Closes the filling neck of a floor scrubber's water tank. The neck points sideways out of an upright wall.

- Neck: HDPE, M36 x 2 outside, 28 mm bore, flat end face 20 mm from the wall. The thread runs 9 mm back from the end, then a relief of 3 mm, then a flange 44 across.
- The full tank's water stands at the bore's lowest point.
- A pump draws up to 0.5 litres a minute; air must be able to follow while the cap is shut.
- Turned by a wet hand, without a tool.
- It may reach 40 mm from the wall.
- Knocks in aisles and vans; detergent.
- 300 a year.

The neck's end face is the natural seat, so the bore is 11 mm deep: the cap's floor lands on that face while the rim stays 1 mm off the flange. A thread can't be cut right down to a blind floor: the tool must stop about a turn, 2 mm, short of it, and the neck would jam there before it seats. So the thread runs out into a groove at the floor, 3 mm wide and 36.5 mm across; 6 mm of thread, three turns, still hold the cap.

Acetal runs smoothly on HDPE and doesn't mind water or knocks. It is turned from rod and threaded inside, with the top finished in a second chucking, since 300 a year doesn't pay for a threaded mould.

The outside is 50 mm, for a hand's grip. A smooth one slips in a wet hand, so it has a coarse straight knurl, cut at 1.6 mm pitch and 0.7 mm deep, over the 11.5 mm between its broken edges. Between the knurl and the thread's groove, 6 mm of wall are left. The height is 14, so 3 mm close the top, which ends 23 mm from the wall. The outer edges are broken.

A 2 mm hole in the centre lets air in. At 0.5 litres a minute the air moves through it at under 3 m/s, which costs almost no pressure. The centre is 14 mm above the full water line, so the hole stays dry on level ground; some water may slop out on a slope.

The model, in build123d:

```python
"""Filler cap. z = 0 is its open rim, 9 mm from the wall when shut; z points away from the wall."""

from build123d import *

FILLER_D = 40


def outline(points, radius=0):
    """A face with straight sides; radius is one number, or one for each corner."""
    radii = radius if isinstance(radius, (list, tuple)) else [radius] * len(points)
    with BuildSketch() as sketch:
        Polygon(*(points if Wire.make_polygon(points).is_closed and area(points) > 0 else points[::-1]), align=None)
        for point, r in zip(points, radii):
            if r:
                fillet(sketch.vertices().sort_by_distance((*point, 0))[0], r)
    return sketch.sketch


def area(points):
    return sum(a[0] * b[1] - b[0] * a[1] for a, b in zip(points, [*points[1:], points[0]])) / 2


def section(points, radius=0):
    """Half the section of a round piece, as r and z."""
    return Plane.XZ * outline(points, radius)


FILLER_CAP = (50, 14, 11)  # outside, height, depth of the bore
RELIEF = (36.5, 3)  # the groove at the floor, into which the thread runs out: across, width
KNURL = 98  # grooves round the outside, 1.6 apart

d, high, deep = FILLER_CAP
across, wide = RELIEF
with BuildPart() as cap:
    revolve(section([(FILLER_D / 2 - 2, 0), (d / 2 - 1, 0), (d / 2, 1), (d / 2, high - 1.5), (d / 2 - 1.5, high), (1, high), (1, deep), (across / 2, deep), (across / 2, deep - wide), (FILLER_D / 2 - 2, deep - wide)]), Axis.Z)  # the small hole vents the tank
    with PolarLocations(d / 2, KNURL, 1):  # a square's corner cuts each groove 0.7 deep; they run out in the broken edges
        Box(1, 1, high, rotation=(0, 0, 45), align=(Align.CENTER, Align.CENTER, Align.MIN), mode=Mode.SUBTRACT)

result = cap.part
```
